Each folding leg of our robot hangs on two parallel pins in the same bracket: a 40 mm pivot pin and a 50 mm pin for its cylinder, with axes 115 apart. Neither may turn or work its way out. Please design the piece that holds them.

Both pins stand out of a flat plate, 20 thick, which you may drill and tap. Each has a slot across it, on the side that faces the other pin. The slots start 0.2 below the plate's face and are 6.5 wide. Their flat floors lie 13.8 from the small pin's axis and 18.8 from the large one's.

The cylinder can load the large pin with 134 kN. Greased, its bush then drags on the pin with up to 0.33 kN m, part of which the pin's seats hold by friction. Mud and stones hit this spot. We need 160 a year.

Since the slots face each other, one bar between the pins can lock both. That saves a second piece and its screws on every leg.

The floors are 115 − 13.8 − 18.8 = 82.4 apart. The bar is 82 long, so it slides in from the side with 0.4 to spare and neither pin can turn far. At 6 thick it fills the 6.5 slots with a little play and lies flat on the plate.

Its width is 40. The flats are about 29 and 33 across, so the bar's ends cover both completely.

Two 11 mm holes, 32 apart on the centre line, take M10 screws into the plate. Two screws keep the bar from swinging when a pin tries to turn. It is cut from S355 plate with 3 mm corners and needs no machining.

The part in build123d (millimetres):

```python
"""Twin keeper. Its origin is the bar's middle on the plate's face, 55 from the small pin's axis and 60 from the large one's."""

from build123d import *

def grid(xs, ys):
    return [(x, y) for x in xs for y in ys]


def both(value, centre=0):
    return centre - value, centre + value


CLEAR = {3: 3.4, 4: 4.5, 5: 5.5, 6: 6.6, 8: 9, 10: 11, 12: 13.5, 16: 17.5, 20: 22}
PIN = 40
LEG_PIN = 50
KEEPER_BITE = 6
KEEPER = dict(t=6, width=28, length=80, pitch=58, screw=8)
ANCHOR_REACH = 115
TWIN_ENDS = (PIN / 2 - KEEPER_BITE, ANCHOR_REACH - LEG_PIN / 2 + KEEPER_BITE)
TWIN_PITCH = 32


def outline(corners, plane=Plane.XY):
    """A sketch through corners (x, y), or (x, y, radius) where they are rounded."""
    with BuildSketch(plane) as sketch:
        Polygon(*[c[:2] for c in corners], align=None)
        for radius in sorted({c[2] for c in corners if len(c) > 2}):
            fillet([sketch.vertices().sort_by_distance((*c[:2], 0))[0] for c in corners if c[2:] == (radius,)], radius)
    return sketch.sketch


def oblong(xs, ys, radius=0):
    return [(x, y, radius) if radius else (x, y) for x, y in ((xs[0], ys[0]), (xs[1], ys[0]), (xs[1], ys[1]), (xs[0], ys[1]))]


def circles(d, spots, plane=Plane.XY):
    with BuildSketch(plane) as sketch:
        with Locations(*spots):
            Circle(d / 2)
    return sketch.sketch


def cut(sketch, depth=None):
    """Takes a sketch away: through all, or so deep along its normal."""
    extrude(sketch, depth or 3000, both=not depth, mode=Mode.SUBTRACT)


def holes(d, spots=((0, 0),), plane=Plane.XY, depth=None):
    cut(circles(d, spots, plane), depth)


def block(xs, ys, zs, radius=0, mode=Mode.ADD):
    extrude(outline(oblong(sorted(xs), sorted(ys), radius), Plane.XY.offset(min(zs))), abs(zs[1] - zs[0]), mode=mode)


with BuildPart() as p:
    block(both((TWIN_ENDS[1] - TWIN_ENDS[0]) / 2), both(20), (0, KEEPER["t"]), 3)
    holes(CLEAR[10], grid(both(TWIN_PITCH / 2), [0]))

result = p.part
```
